Under the lid of a dark probing chamber hangs a cup with a glass floor, for a microscope. Design the piece that carries the cup and shuts the chamber's arm slots above the arms. The lid's underside is z 0; it has four M3 threads at radius 80, 90° apart from 22.5°. The cup is 112 across, with three lugs 50° long and 3 high, out to 116. Lowered, its lugs rest at z −58; drawn up and turned 60° by hand, they rest at z −3.5. The cup weighs about 0.12 kg. The chamber wall is 210 inside and 230 outside, with six slots 22 wide and 24 deep from the lid, at −135, −90, −45, 0, 135 and 180°. Through each passes an 8 mm arm at z −16, moving ±3.15 upright. Inside, the arms turn down and come as near as radius 61.6. Make 30 a year.

Lugs inside, a ledge at the bottom and six tongues outside make this several pieces if machined, and 30 a year won't pay for a mould. I print it in one piece from black PA12 powder.

The bore is 117, which gives the cup's lugs 0.5 mm all round, and narrows to 113 for the ledge at z −58. Three inner lugs with tops at z −3.5 hold the raised cup. They are 50° long, so the cup's lugs pass through gaps of 70°.

Space outside is tight: a 2 mm wall brings the sleeve to radius 60.5, about 1 mm from the nearest arm. The flange is 200 across and 3 thick, and drops easily into the 210 chamber. Its tongues are 21 wide, for slots of 22, and reach down 8 mm. An arm at the top of its travel reaches z −8.85, so it stays 0.85 clear.

The part in FreeCAD (millimetres):

```python
"""Well sleeve."""

import math
import FreeCAD as App
import Part
from FreeCAD import Vector


def about(size, middle=0):
    return middle - size / 2, middle + size / 2


def polar(radius, angle):
    return radius * math.cos(math.radians(angle)), radius * math.sin(math.radians(angle))


def circle(count, radius, start=0):
    return [polar(radius, start + 360 * k / count) for k in range(count)]


CLEAR = {2.5: 2.9, 3: 3.4, 4: 4.5, 5: 5.5, 6: 6.6, 8: 9, 10: 11}
ENCLOSURE_D = 230
ARM_SLOT_W = 22
WELL_BORE = 108
WELL_WALL = 2
WELL_PLAY = 0.5
WELL_LEDGE = 3
WELL_LUG_ANGLE = 50
SLEEVE_H, SLEEVE_FLANGE_D, SLEEVE_SCREWS, TONGUE_H = 61, 200, circle(4, 80, 22.5), 8
POSITIONER_ANGLES = (-90, -45, 0, 135, 180, -135)
ORIGIN, Z_AXIS = Vector(0, 0, 0), Vector(0, 0, 1)


def block(xs, ys, zs):
    return Part.makeBox(*(abs(b - a) for a, b in (xs, ys, zs)), Vector(min(xs), min(ys), min(zs)))


def section_points(*points):
    """Points of a half section in the XZ plane, from (diameter, z)."""
    return [Vector(d / 2, 0, z) for d, z in points]


CUP_D = WELL_BORE + 2 * WELL_WALL
CUP_LUG_D, SLEEVE_LEDGE_D = CUP_D + 2 * WELL_WALL, CUP_D + 2 * WELL_PLAY
SLEEVE_BORE = CUP_LUG_D + 2 * WELL_PLAY


def bayonet_lugs(inner, outer, top, start):
    points = section_points((inner, top - WELL_LEDGE), (outer, top - WELL_LEDGE), (outer, top), (inner, top))
    section = Part.Face(Part.makePolygon(points + points[:1]))
    lug = section.revolve(ORIGIN, Z_AXIS, WELL_LUG_ANGLE)
    return [lug.rotated(ORIGIN, Z_AXIS, start + angle) for angle in (0, 120, 240)]


def make_well_sleeve():
    """z = 0 is the lid's underside. The cup hangs on its ledge, and its tongues shut the slots over the probe arms."""
    outside = SLEEVE_BORE + 2 * WELL_WALL

    # half section, with a fillet between the tube and the flange
    radius = 2
    points = section_points(
        (outside + 2 * radius, -WELL_LEDGE), (SLEEVE_FLANGE_D, -WELL_LEDGE), (SLEEVE_FLANGE_D, 0),
        (SLEEVE_BORE, 0), (SLEEVE_BORE, WELL_LEDGE - SLEEVE_H), (SLEEVE_LEDGE_D, WELL_LEDGE - SLEEVE_H),
        (SLEEVE_LEDGE_D, -SLEEVE_H), (outside, -SLEEVE_H), (outside, -WELL_LEDGE - radius))
    u, v = polar(radius, 135)
    middle = Vector(outside / 2 + radius + u, 0, -WELL_LEDGE - radius + v)
    edges = [Part.makeLine(a, b) for a, b in zip(points, points[1:])]
    edges.append(Part.Arc(points[-1], middle, points[0]).toShape())
    body = Part.Face(Part.Wire(edges)).revolve(ORIGIN, Z_AXIS, 360)

    lugs = bayonet_lugs(SLEEVE_LEDGE_D, SLEEVE_BORE + WELL_WALL, -WELL_LEDGE - WELL_PLAY, 60)
    tongue = block((SLEEVE_FLANGE_D / 2 - 8, ENCLOSURE_D / 2 - 1), about(ARM_SLOT_W - 2 * WELL_PLAY), (-TONGUE_H, 0))
    tongues = [tongue.rotated(ORIGIN, Z_AXIS, angle) for angle in POSITIONER_ANGLES]
    part = body.multiFuse(lugs + tongues).removeSplitter()

    holes = [Part.makeCylinder(CLEAR[3] / 2, WELL_LEDGE + 2, Vector(x, y, -WELL_LEDGE - 1)) for x, y in SLEEVE_SCREWS]
    return part.cut(holes).removeSplitter()


result = make_well_sleeve()
Part.show(result)
```
